A robot arm of about 24 kg stands on a cell frame whose threads do not match its foot, and this part joins the two. Measured from the arm's vertical axis, the frame has M8 threads at (±122, ±104), (±122, ±62) and (±52, ±116) mm, in a free area of 320 × 320 mm. The arm's foot is 149 mm across; its four M8 bolts sit on a 132 mm circle at 0, 90, 180 and 270° and reach 11.5 mm below the foot, and two 8 mm pins sit on the same circle at 45 and 225°. When someone forces a closed brake, the foot is twisted with 286 N m or tipped with about 400 N m. The part may weigh 3 kg, stands in a dusty packing hall, and is needed 3,000 times a year.

The part has to turn one bolt pattern into another and stay flat. I use 12 mm of 6061. The foot's bolts reach 11.5 mm down, so they use nearly the full thickness as thread and stop 0.5 mm short of the frame.

A plate 280 mm square leaves 18 mm from the outermost hole centres to the edge. It weighs 28 × 28 × 1.2 × 2.7 = 2.5 kg; steel would be over 7 kg.

Tipped with 400 N m, the most strained foot bolt sees about 400 / (2 × 0.066) = 3.0 kN, which is light work for an M8.

The outline is laser cut. The holes are drilled afterwards, and the two for the pins are drilled under size and reamed, because the pins need a press fit: 7.98 mm for 8 mm pins. Twelve 9 mm holes pass the frame bolts. Both rims get a 0.5 mm chamfer and the corners a 4 mm radius, and the plate is painted.

The part in OpenSCAD (millimetres):

```openscad
// Mounting plate.

$fn = 96;

DOWEL_GRIP = 0.02;
M8_CLEAR = 9;
PLATE = 12;
PLATE_SIDE = 280;
PLATE_CORNER = 4;
PLATE_HOLES = [[122, 104], [122, 62], [52, 116]];
PLATE_CHAMFER = 0.5;

// a circle of screws or pins: [m, count, pcd, start]
PLATE_BOLT = [8, 4, 132, 0];
PLATE_DOWEL = [8, 2, 132, 45];

eps = 0.01;

// The places of a circle of screws.
function spots(ring) = [
    for (k = [0 : ring[1] - 1])
        let (a = ring[3] + k * 360 / ring[1])
            ring[2] / 2 * [cos(a), sin(a)]
];

function plate_holes() = [
    for (p = PLATE_HOLES, i = [-1, 1], j = [-1, 1]) [i * p[0], j * p[1]]
];

module drilled(places, d, depth) {
    for (p = places)
        translate([p[0], p[1], -eps])
            cylinder(d = d, h = depth + 2 * eps);
}

module blank() {
    c = PLATE_SIDE / 2 - PLATE_CORNER;
    hull()
        for (x = [-c, c], y = [-c, c])
            translate([x, y, 0]) {
                cylinder(r = PLATE_CORNER - PLATE_CHAMFER, h = PLATE);
                translate([0, 0, PLATE_CHAMFER])
                    cylinder(r = PLATE_CORNER, h = PLATE - 2 * PLATE_CHAMFER);
            }
}

module plate() {
    difference() {
        blank();
        drilled(plate_holes(), M8_CLEAR, PLATE);
        drilled(spots(PLATE_BOLT), PLATE_BOLT[0], PLATE);
        drilled(spots(PLATE_DOWEL), PLATE_DOWEL[0] - DOWEL_GRIP, PLATE);
    }
}

plate();
```
